Design the block that carries a heated sealing shoe on its two pull rods; 400 a year, two per machine.

Heights are from the rail tops with the shoe raised. The shoe, at up to 180 °C, is screwed to the block through 3 mm of mica, 52 mm wide and 12 to 35 mm high. Its M4 threads are 32 mm apart at 28.5 mm. A 6 mm thermocouple passes midway at 23 mm.

The rods, 4.96 mm in diameter and 30 mm apart, come from below, 5 mm outward of the mica. They end at 22 mm and have a 3 mm wide groove at 18 mm. A 6 mm lift spring between them, 4.5 mm outward of the mica, ends at 14 mm.

The block sinks 6 mm and must clear the rails. The blade, 13 mm inward of the block, presses with 121 - 19 = 102 N. Warmed by 80 K, the block may spread the rods by 0.03 mm. The hot end must lift off whole. On the rear head, the edge of the machine's left arm stands 4 mm from the block's left end, in line with the rods and at the height of their grooves.

Heat decides the material. Over the 30 mm between the rods, steel grows 30 x 80 x 0.000012 = 0.03 mm; aluminium would grow nearly twice that, more than is allowed. So the holder is milled from mild steel and nickel-plated against rust.

It is 52 mm long, 28 mm high and 10 mm thick, and backs the whole mica plate. Its underside is at 7 mm, which leaves 1 mm over the rails at the bottom of the stroke.

The blade presses 18 mm inward of the rods and tries to tip the shoe: 102 N x 18 mm = 1.8 N m. The rods therefore stand 15 mm deep, three diameters, in reamed 4.98 mm bores at their full thickness. An M3 set screw, 4 mm long, enters each rod's groove from the block's outer face. Slackening these two frees the hot end. In the block's ends, the rear head's left screw would face the arm 4 mm away, and the short leg of a 1.5 mm key is about 15 mm long. The outer face leaves 2.5 mm of thread before the bore, which is five turns. The 1 mm step in that face lies at 15 mm, 1.5 mm below the holes, so that it doesn't cut into their threads.

A 6.5 mm pocket, 7 mm deep, holds the lift spring. The thermocouple has a 7 mm hole, so it touches only the shoe.

The model, in OpenSCAD:

```openscad
// Shoe holder. Of steel, so that its heat spreads the rods by no more than 0.03. They stand in it at their full diameter.
// x runs along the track from the block's middle, y outward from the middle of the track, and z up from the rail tops. The mica lies against y = 23.5.

$fn = 96;

CLEAR_M4 = 4.5;
SLIP = 0.02;
LEAD_IN = 0.4;
DRILL_POINT = 0.3;
SHOE_L = 52;
HOLDER_IN = 23.5;
HOLDER_OUT = 33.5;
HOLDER_BOTTOM = 7;
HEAD_TOP = 35;
PROBE_Z = 23;
SHOE_SPRING = [0, 28];
SHOE_SPRING_TOP = 14;
SHOE_SPRING_POCKET = 6.5;
SHOE_SCREWS = [[-16, 28.5], [16, 28.5]];
RODS = [[-15, 28.5], [15, 28.5]];
ROD_D = 4.96;
ROD_SEAT = 15;
ROD_SCREW_Z = 18;
EPS = 0.01;

// Tools cut along -z from the face at z = 0.

module rear(spot) {
    translate([spot[0], HOLDER_OUT, spot[1]]) rotate([-90, 0, 0]) children();
}

module under(spot) {
    translate([spot[0], spot[1], HOLDER_BOTTOM]) rotate([180, 0, 0]) children();
}

module drill(d, depth) {
    translate([0, 0, -depth]) cylinder(d = d, h = depth + EPS);
}

// Cuts a hole whose half section runs through corners [r, z].
module sink(corners) {
    rotate_extrude() polygon(concat([[0, EPS], [corners[0][0], EPS]], corners));
}

module drill_blind(d, depth) {
    sink([[d / 2, 0], [d / 2, -depth], [0, -depth - DRILL_POINT * d]]);
}

// Bored or reamed, with a lead-in.
module fitted_bore(d, depth) {
    sink([[d / 2 + LEAD_IN, 0], [d / 2, -LEAD_IN], [d / 2, -depth], [0, -depth]]);
}

module body() {
    rotate([90, 0, 90]) linear_extrude(SHOE_L, center = true) polygon([
        [HOLDER_IN, HOLDER_BOTTOM],
        [HOLDER_OUT - 1, HOLDER_BOTTOM],
        [HOLDER_OUT - 1, 15],  // the step stays below the set screws' threads
        [HOLDER_OUT, 15],
        [HOLDER_OUT, HEAD_TOP - 1],
        [HOLDER_OUT - 1, HEAD_TOP],
        [HOLDER_IN, HEAD_TOP]
    ]);
}

module holder() {
    through = HOLDER_OUT - HOLDER_IN + EPS;
    difference() {
        body();
        for (spot = SHOE_SCREWS) rear(spot) drill(CLEAR_M4, through);
        rear([0, PROBE_Z]) drill(7, through);
        for (spot = RODS) under(spot) {
            drill_blind(4.8, ROD_SEAT + 2);
            fitted_bore(ROD_D + SLIP, ROD_SEAT + 0.3);
        }
        // M3 for the rods' set screws, from the outer face, where a key reaches both on either head.
        for (spot = RODS) rear([spot[0], ROD_SCREW_Z]) drill(3, HOLDER_OUT - spot[1]);
        under(SHOE_SPRING) drill(SHOE_SPRING_POCKET, SHOE_SPRING_TOP - HOLDER_BOTTOM);
    }
}

holder();
```
